The last part a road robot's paint passes is a jet that draws a thin line at 0.7 m/s with 42 to 70 mL a minute, at 1 bar or less, and that the operator takes out by hand to clean. It fits from below into a brass holder whose lower face, the datum, is 49 mm above the road: a 20 degree lead-in, 1.2 mm deep, narrows to a bore of 10.8 mm that ends 3.2 mm up, followed by an M10 × 1 thread that is tapped to 10.7 mm, and an O-ring of 8 × 1.5 mm must seal in the bore. At least 25 mm must stay free above the road, and 200 are made a year.

The paint must leave as a jet, not as drops. An orifice of 0.8 mm gives 70 mL a minute a speed of 1.17 / 0.503 = 2.3 m/s. It is about 3.4 mm long, after a 4 mm waterway that costs hardly any pressure.

The part is turned from stainless 303, which resists paint and cleaners. Below the holder it is 20 mm long, which leaves 29 mm to the road: an 11 mm barrel of 14 mm diameter for the fingers, then a cone down to 4 mm.

The O-ring has to pass the lead-in and sit in the straight bore. So a collar, 10.6 × 1.2 mm, comes first, and then the groove, 8.4 mm across and 2 wide. There the cord, thinned to 1.47 mm by stretching, has 1.2 mm of room, a squeeze of 18%. The thread follows for 6 mm. It engages before the ring meets the cone, and so guides it in straight.

The model, in build123d:

```python
"""Nozzle. Its O-ring goes on over a sleeve that covers the thread, with silicone grease."""

from math import radians, tan
from build123d import *

CUT = Mode.SUBTRACT
PORT_D = 10
PORT_L = 8
WATERWAY = 4
NOZZLE_D, NOZZLE_L, NOZZLE_GRIP, NOZZLE_RELIEF, ORIFICE, ORIFICE_L = 14, 20, 11, (8.4, 2), 0.8, 4
O_RING_SEAT_D = 10.8
LEAD_IN_L = 1.2
O_RING_SEAT_L = LEAD_IN_L + NOZZLE_RELIEF[1]
NOZZLE_COLLAR_D, NOZZLE_STEM_L = O_RING_SEAT_D - 0.2, LEAD_IN_L + PORT_L  # the collar carries the O-ring past the lead-in


def disc(d, z0, z1, mode=Mode.ADD):
    with Locations((0, 0, (z0 + z1) / 2)):
        Cylinder(d / 2, abs(z1 - z0), mode=mode)


def outline(plane, points, radius=0):
    """A polygon; a corner takes its own third number as its radius, or else the common one."""
    with BuildSketch(plane) as sketch:
        Polygon(*[p[:2] for p in points], align=None)
        for p in points:
            if r := p[2] if len(p) > 2 else radius:
                fillet(sketch.vertices().sort_by_distance((*p[:2], 0))[0], r)
    return sketch.sketch


def oblong(x0, x1, y0, y1):
    return [(x0, y0), (x1, y0), (x1, y1), (x0, y1)]


def turn(profile, mode=Mode.ADD):
    """Revolves (diameter, z) corners about z."""
    revolve(outline(Plane.XZ, [(d / 2, *rest) for d, *rest in profile]), Axis.Z, mode=mode)


def relief(size, z):
    """The groove in which a thread ends, above the shoulder at z."""
    d, length = size
    turn(oblong(d, d + 8, z, z + length), CUT)


def solid(outside):
    return [(0, outside[0][1]), *outside, (0, outside[-1][1])]


NOZZLE_OUTSIDE = [(4, -NOZZLE_L), (NOZZLE_D, -NOZZLE_GRIP), (NOZZLE_D, 0), (NOZZLE_COLLAR_D, 0), (NOZZLE_COLLAR_D, LEAD_IN_L), (PORT_D, O_RING_SEAT_L),
                  (PORT_D, NOZZLE_STEM_L - 0.8), (PORT_D - 1.6, NOZZLE_STEM_L)]

with BuildPart() as nozzle:
    turn(solid(NOZZLE_OUTSIDE))
    relief(NOZZLE_RELIEF, LEAD_IN_L)
    turn([(0, ORIFICE_L - NOZZLE_L - WATERWAY / 2 * tan(radians(20))), (WATERWAY, ORIFICE_L - NOZZLE_L), (WATERWAY, NOZZLE_STEM_L), (0, NOZZLE_STEM_L)], CUT)
    disc(ORIFICE, -NOZZLE_L, 0, CUT)

result = nozzle.part
```
